Design the removable bottom of a hanging insect trap. It holds the glue sheet and lure, and comes off without tools. Datum: centre of its top joint face.

The collar above has holes at ±104 mm both ways, 6 mm at front left and rear right, and 4.2 mm on the other diagonal. Left and right, its wall has a slot 28 mm wide and 10.5 mm high, sill 18.85 mm up, inner face 105.2 mm and outer face 107.4 mm from the axis. A 15 mm notch below it is open downward. Front and rear openings, 116 mm wide with 30 mm end radii, continue 30 mm down.

The sheet, 170 x 145 x 0.5 mm, long side left to right, has a 14 mm centre hole and its top 42.3 mm down. The lure holder seats 38 mm down; its sprung legs are 7 mm across, with 8.6 mm barbs 9.7 mm below the seat and ends at 11.7 mm.

Loads: 12 N down, 30 N thumb push per catch. Wet, sunny, -10 to 55 °C. 2,000 a year.

I mould it in ASA for the sun, with 2.2 mm walls.

Two latches rise from the rim, each a 1.2 mm leaf with a square barb that a pull does not cam out. The barb laps the sill by 1.6 mm. Three ribs behind the leaf stop it at 2 mm, where its strain is 1.5 x 1.2 x 2 / 19² = 1.0%; they take the rest of a 30 N push. Ribbed pads stand 3 mm proud of the collar and stay proud when pressed. Notches through the rim let the mould form the barbs without slides.

Pointed pegs, 5 and 3.2 mm thick, allow only the right seating.

Four bearers hold the sheet 3 mm off the wet floor, and fences leave it 0.5 mm of play. A central stand with a 7.6 mm bore takes the lure holder's legs. The bore drains the lure holder, and four 3 mm holes in the floor drain the pan. Ring feet 2 mm high keep the leg ends off a table.

The part in CadQuery (millimetres):

```python
"""Pan. z = 0 is the underside of its floor, so the brief's datum, the top joint face, lies at z = 48. +x is right and +y is rear."""

from math import radians, sqrt, tan
import cadquery as cq

CORNER = 81  # centres of the upright corners
WALL = 2.2
DRAFT = 1
SLIM_DRAFT = 0.6
SHUT_OFF = 3  # where one half of a mould closes on the other
OPEN_SIDES = (90, 270)
BLIND_SIDES = (0, 180)
PAN_H = 48
PAN_HALF = 104.2
PAN_EDGE_R = 4
PAN_RIM_HALF = 107.6
FOOT_AT, FOOT_D, FOOT_H, FOOT_T = 70, 15, 2, 1.4
WINDOW_W, WINDOW_H = 116, 60
PEG_AT = CORNER + 23
PEG_D, KEY_D = 3.2, 5  # the pegs of one diagonal are thicker, so the pan seats only with its latches at the blind sides
PEG_H = 7
PEG_TIP = 1.4
PEG_POINT = 3
PAN_EAR_R, EAR_T = 4.5, 3
LATCH_HALF, LATCH_T, LATCH_Z, LATCH_OUT = 13, 1.2, 19, 106.8
LATCH_LAND, LATCH_HEAD, LATCH_TIP = 1.5, 9.5, 0.6
LATCH_TRAVEL = 2  # at the barb, up to the guards: 0.4 more than frees it, at 1 % strain in the leaf
GUARDS, GUARD_PITCH, GUARD_T, GUARD_DRAFT = 3, 9, 1.1, 0.5  # ribs behind each latch
GUARD_DEPTH, GUARD_TOP, GUARD_LEAN = 7, 3, 8  # at the rim and at the top, and the slope of a pressed latch's head
GRIP_RIBS, GRIP_PITCH, GRIP_T, GRIP_H, GRIP_OUT = 4, 3.6, 1.4, 6.5, 110.5  # a latch's thumb pad
DRAIN_D, DRAIN_AT = 3, 90
RIB_T = 1.2
FENCE_H, FENCE_L, FENCE_PLAY = 7, 40, 0.5  # ribs round the sticky sheet
BEARERS, BEARER_PITCH, BEARER_H = 4, 44, 3  # keep the sheet out of the wet, and let a finger under its ends
STAND_D, STAND_BORE, STAND_H, STAND_LEAD = 11, 7.6, 10, 0.6  # carries the lure basket and drains it
SPRUE_D, SPRUE_Y = 6, -14
SHEET_L = 170
SHEET_W = 145
PEGS = [((x * PEG_AT, y * PEG_AT), KEY_D if x == y else PEG_D) for x in (-1, 1) for y in (-1, 1)]


def lean(height, angle=DRAFT):
    return height * tan(radians(angle))


def turned(body, angle):
    return body.rotate((0, 0, 0), (0, 0, 1), angle)


def row(pitch, count):
    """Evenly spaced positions, centred on 0."""
    return [(i - (count - 1) / 2) * pitch for i in range(count)]


def outline(half):
    """A square plan with rounded corners; half runs from the axis to a face."""
    return cq.Sketch().rect(2 * half, 2 * half).vertices().fillet(half - CORNER)


def tub(half, height, edge_r):
    """A drafted block that hangs from the joint face, with a rounded lower edge."""
    return (
        cq.Workplane("XY", origin=(0, 0, PAN_H))
        .placeSketch(outline(half))
        .extrude(-height, taper=DRAFT)
        .faces("<Z")
        .edges()
        .fillet(edge_r)
    )


def spun(points):
    """A round body about the z axis, from its (radius, z) profile."""
    return cq.Workplane("XZ").polyline(points).close().revolve(360, (0, 0, 0), (0, 1, 0))


def fin(points, half, z, angle=DRAFT):
    """A rib, latch or notch on the +x side, from its (x, z) profile. It is 2 * half wide at height z and narrows upward."""
    low, high = min(p[1] for p in points) - 1, max(p[1] for p in points) + 1
    wide, narrow = half + lean(z - low, angle), half + lean(z - high, angle)
    taper = (
        cq.Workplane("YZ")
        .polyline([(-wide, low), (wide, low), (narrow, high), (-narrow, high)])
        .close()
        .extrude(200, both=True)
    )
    return cq.Workplane("XZ").polyline(points).close().extrude(max(wide, narrow) + 1, both=True).intersect(taper)


def post(d, z0, z1, angle=SLIM_DRAFT):
    """A drafted boss or core pin that stands on z0 and is d across at its free end z1."""
    root = d / 2 + lean(abs(z1 - z0), angle)
    return spun([(0, z0), (root, z0), (d / 2, z1), (0, z1)])


def floor_rib(length, thick, x, y, z, height):
    return cq.Workplane("XY", origin=(x, y, z - 0.5)).rect(length, thick).extrude(height + 0.5, taper=DRAFT)


def pan_face(z):
    return PAN_HALF + lean(z - PAN_H)


def pan_window():
    """The lower half of an entry, on the +x side."""
    return cq.Workplane("YZ", origin=(PAN_HALF - 8, 0, PAN_H)).slot2D(WINDOW_W, WINDOW_H).extrude(20)


def latch_clearance():
    """The notch in the rim below a latch's barb."""
    barb, low = PAN_H + LATCH_Z, PAN_H - WALL - 1
    return fin([(pan_face(low), low), (LATCH_OUT + 2, low), (LATCH_OUT + 2, PAN_H + 0.5), (pan_face(barb), barb)], LATCH_HALF, PAN_H, SHUT_OFF)


def peg(d):
    r, top = d / 2, PAN_H + PEG_H
    return spun([(0, PAN_H - 1), (r + lean(PEG_H - PEG_POINT), PAN_H - 1), (r, top - PEG_POINT), (PEG_TIP / 2, top), (0, top)])


def pan_latch():
    """A leaf with a square barb and a pointed tip. Its ribbed thumb pad stands proud of the collar even when pressed."""
    barb, top, foot = PAN_H + LATCH_Z, PAN_H + LATCH_Z + LATCH_HEAD, PAN_HALF - WALL + 0.2
    inside = lambda z: pan_face(z) - LATCH_T
    latch = fin([(inside(PAN_H + 1), PAN_H + 1), (foot, PAN_H), (foot, PAN_H - 1), (pan_face(PAN_H - 1), PAN_H - 1), (pan_face(barb), barb), (LATCH_OUT, barb),
                 (LATCH_OUT - 0.1, barb + LATCH_LAND), (inside(top) + LATCH_TIP, top), (inside(top), top)], LATCH_HALF, PAN_H, SHUT_OFF)
    grip = fin([(PAN_HALF, barb), (GRIP_OUT, barb), (GRIP_OUT - lean(GRIP_H), barb + GRIP_H), (inside(top) + 0.3, top - 1)], GRIP_T / 2, barb)
    for y in row(GRIP_PITCH, GRIP_RIBS):
        latch = latch.union(grip.translate((0, y, 0)))
    return latch


def latch_guard():
    """A rib from the floor to the latch's tip. The pressed latch lies on it from barb to tip, so a harder thumb or a knock bends the leaf no further."""
    barb, top, low = PAN_H + LATCH_Z, PAN_H + LATCH_Z + LATCH_HEAD, WALL - 0.5
    stop = pan_face(barb) - LATCH_T - LATCH_TRAVEL
    rim, tip = stop + lean(LATCH_Z, SLIM_DRAFT), stop - lean(LATCH_HEAD, GUARD_LEAN)
    return fin([(rim - GUARD_DEPTH - lean(PAN_H - low), low), (pan_face(low) - WALL / 2, low), (PAN_HALF - WALL / 2, PAN_H), (rim, PAN_H),
                (stop, barb), (tip, top), (tip - GUARD_TOP, top), (rim - GUARD_DEPTH, PAN_H)], GUARD_T / 2, barb, GUARD_DRAFT)


def stand_bore():
    """The hole for the lure basket's legs; their barbs catch in its lower countersink."""
    r, top = STAND_BORE / 2, STAND_H
    mouth = r + lean(top, SLIM_DRAFT)
    return spun([(0, 0), (r + STAND_LEAD, 0), (r, STAND_LEAD), (mouth, top - STAND_LEAD), (mouth + STAND_LEAD, top), (0, top)])


def make_pan():
    hollow = tub(PAN_HALF - WALL, PAN_H - WALL, PAN_EDGE_R - WALL)
    pan = tub(PAN_HALF, PAN_H, PAN_EDGE_R)
    # rim, with a thumb ear and a pointed peg at each corner
    joint = cq.Workplane("XY", origin=(0, 0, PAN_H))
    rim = joint.placeSketch(outline(PAN_RIM_HALF)).extrude(-WALL)
    ears = (
        cq.Workplane("XY", origin=(0, 0, PAN_H))
        .polarArray(PEG_AT * sqrt(2) - PAN_EAR_R - 1, 45, 360, 4)
        .slot2D(4 * PAN_EAR_R, 2 * PAN_EAR_R)
        .extrude(-EAR_T)
    )
    pan = pan.union(rim).union(ears)
    for (x, y), d in PEGS:
        pan = pan.union(peg(d).translate((x, y, 0)))
    pan = pan.cut(hollow)
    for angle in OPEN_SIDES:
        pan = pan.cut(turned(pan_window(), angle))
    for angle in BLIND_SIDES:
        pan = pan.cut(turned(latch_clearance(), angle)).union(turned(pan_latch(), angle))
        for y in row(GUARD_PITCH, GUARDS):
            pan = pan.union(turned(latch_guard().translate((0, y, 0)), angle))
    # four ring feet and the sprue pip
    feet = (
        cq.Workplane("XY")
        .rarray(2 * FOOT_AT, 2 * FOOT_AT, 2, 2)
        .circle(FOOT_D / 2)
        .circle(FOOT_D / 2 - FOOT_T)
        .extrude(-FOOT_H)
    )
    sprue = cq.Workplane("XY", origin=(0, SPRUE_Y, 0)).circle(SPRUE_D / 2).extrude(-FOOT_H)
    pan = pan.union(feet).union(sprue)
    # fences and bearers of the sticky sheet, stand of the lure basket, drains
    fence_x, fence_y = (side / 2 + FENCE_PLAY + RIB_T / 2 for side in (SHEET_L, SHEET_W))
    for s in (-1, 1):
        for t in (-1, 1):
            pan = pan.union(floor_rib(RIB_T, FENCE_L, s * fence_x, t * FENCE_L, WALL, FENCE_H))
            pan = pan.union(floor_rib(FENCE_L, RIB_T, t * FENCE_L, s * fence_y, WALL, FENCE_H))
    for x in row(BEARER_PITCH, BEARERS):
        pan = pan.union(floor_rib(RIB_T, SHEET_W - 10, x, 0, WALL, BEARER_H))
    pan = pan.union(post(STAND_D, WALL - 0.5, STAND_H, DRAFT)).cut(stand_bore())
    drains = (
        cq.Workplane("XY")
        .rarray(2 * DRAIN_AT, 2 * DRAIN_AT, 2, 2)
        .circle(DRAIN_D / 2)
        .extrude(2 * WALL, both=True)
    )
    return pan.cut(drains)


result = make_pan()
```
